A swinging bar above a circuit breaker has to push the breaker's toggle both ways. This piece makes the connection. Heights are from the shared pivot axis of bar and toggle.
- Toggle: 10 thick along its travel, 14 wide, tip at 72.
- Bar: underside at 74, 40 wide along the travel. It has two slots for M4 screws, 18 and 58 to one side of the toggle, that allow 2 mm of setting each way.
- The breaker's top is at 50.5. The bar leans up to 16 degrees one way and 19 the other, and nothing may touch the breaker.
- Load: the toggle needs 100 N at 72 mm, or 7.2 N m. The handle's own stops take any harder pull.
- Lost motion at the toggle: 1 mm at most.
- To change a breaker, this piece comes off, and the breaker slides out under the bar. Only the top of the bar can be reached with a tool.
- Dry indoor use, 2,000 a year.

The toggle's tip is only 2 mm below the bar, so the piece that grips it must reach down on both sides and be removable. It is an angle of 2.5 mm S235, laser cut, bent once and zinc plated.

An 11 mm notch leaves 0.5 mm on each side of the toggle. It runs on through the bend into the top plate, because the toggle's tip stands in that plate's thickness.

The prongs end 61 mm from the axis. At 19 degrees of lean, with the fork set fully over, their corners still clear the breaker by about 1.5 mm.

At the prongs' ends the load is 7.2 / 0.061 = 118 N. It twists a 10 mm strip beside the notch: 118 x 11.75 = 1,390 N mm, and 1,390 / (0.282 x 10 x 2.5²) = 79 MPa, 0.282 being the factor for a strip four times as wide as it is thick. S235 yields in shear at about 136 MPa.

The top plate has two 5.4 mm holes for M4 clinch nuts, so both screws are worked from above.

The model, in CadQuery:

```python
"""Toggle fork. Screwed under the yoke's bar. With it off, the breaker slides out under the upright bar"""

import cadquery as cq

STRAP = 2.5
CLINCH = {4: (5.4, 7.9, 2), 6: (8.7, 11, 4)}  # shank, body, height
YOKE_R = 74
FORK_W = 31
FORK_R = 61
FORK_SCREWS = (18, 58)
TOGGLE_T = 10
TOGGLE_W = 14

r = STRAP  # inside radius of the bend
fork = (
    cq.Workplane("YZ")
    .moveTo(-STRAP / 2, FORK_R)
    .vLineTo(YOKE_R - STRAP - r)
    .tangentArcPoint((r + STRAP, r + STRAP))
    .hLineTo(FORK_SCREWS[-1] + 9)
    .vLine(-STRAP)
    .hLineTo(STRAP / 2 + r)
    .tangentArcPoint((-r, -r))
    .vLineTo(FORK_R)
    .close()
    .extrude(FORK_W / 2, both=True)
    .cut(
        cq.Workplane("XY").box(
            TOGGLE_T + 1, TOGGLE_W + 4, YOKE_R, centered=(True, True, False)
        )
    )
    .copyWorkplane(cq.Workplane("XY", origin=(0, 0, YOKE_R)))
    .pushPoints([(0, y) for y in FORK_SCREWS])
    .hole(CLINCH[4][0])
)

result = fork
```
